Design the dark band across the front of a robot vacuum cleaner's bumper. Infrared lamps, phototransistors and 38 kHz receivers look out through it, from openings at the nose and 38.5° to each side. The householder shouldn't see those openings.

Measure radii from the robot's vertical centreline and heights from the floor. The band lies in a recess that spans 168° about the nose. The recess's floor has a radius of 163.7 mm at a height of 30 and 163.36 mm at 58.5, where its two ledges begin. The ledges splay outward and reach the bumper's skin at heights of 29.4 and 59.1. The bumper's skin outside the recess has a radius of 166.1 mm at the lower ledge and 165.8 mm at the upper one.

The bumper strikes furniture at 0.27 m/s many times a day, and the skin should take those knocks. Indoor use; 300,000 a year.

The band has to pass infrared, look black and survive knocks. Polycarbonate tinted to pass infrared does all three, and injection moulding gives the curve and a smooth face in one shot.

It is 1.9 mm thick everywhere, so each beam crosses the same wall. That puts its face 0.5 mm inside the bumper's skin, and a flat piece of furniture meets the skin first.

Its inner face follows the recess's floor, to which it is glued. It is 28.1 mm high, which leaves 0.2 mm at each ledge on the recess's floor and 0.7 mm at the band's face, since the ledges splay and the band's edges are level. It spans 167.7°, which leaves about 0.4 mm at each end. Moulding tolerances go into those gaps.

Both faces lean inward by 0.34 mm over the recess's height, as the floor does. This is 0.7° of draft, so the mould opens straight along the robot's height and needs no slide.

CAD program (build123d, mm):

```python
"""Bumper window."""

from build123d import *

WINDOW_Z, WINDOW_TOP, WINDOW_END, WINDOW_SEAT, WINDOW_T = 30, 58.5, 84, 163.7, 1.9


def shape(*corners):
    """A polygon; a third number rounds that corner."""
    with BuildSketch() as s:
        Polygon(*[c[:2] for c in corners], align=None)
        for x, y, r in (c for c in corners if len(c) > 2 and c[2]):
            fillet(s.vertices().sort_by_distance((x, y, 0))[0], r)
    return s.sketch


def turned(*corners, arc=360, mode=Mode.ADD, on=Plane.XY):
    """Revolves a profile of (r, z) corners; an arc is centred on the nose."""
    with BuildPart() as ring:
        revolve(Plane.XZ * shape(*corners), Axis.Z, arc)
    add(on.location * Rot(0, 0, 270 - arc / 2) * ring.part, mode=mode)


def window_seat(more=0):
    """The window's section at the recess's full height, as (r, z) corners. With more it reaches further out and its ledges slope, to cut the recess; here they are level."""
    lean, out = 0.012 * (WINDOW_TOP - WINDOW_Z), WINDOW_T + more
    return [(WINDOW_SEAT, WINDOW_Z), (WINDOW_SEAT + out, WINDOW_Z - 0.4 * more), (WINDOW_SEAT - lean + out, WINDOW_TOP + 0.4 * more), (WINDOW_SEAT - lean, WINDOW_TOP)]


(r0, z0), (r1, _), (r2, _), (r3, z1) = window_seat()
with BuildPart() as p:
    turned((r0, z0 + 0.2), (r1, z0 + 0.2), (r2, z1 - 0.2), (r3, z1 - 0.2), arc=2 * WINDOW_END - 0.3)

result = p.part
```
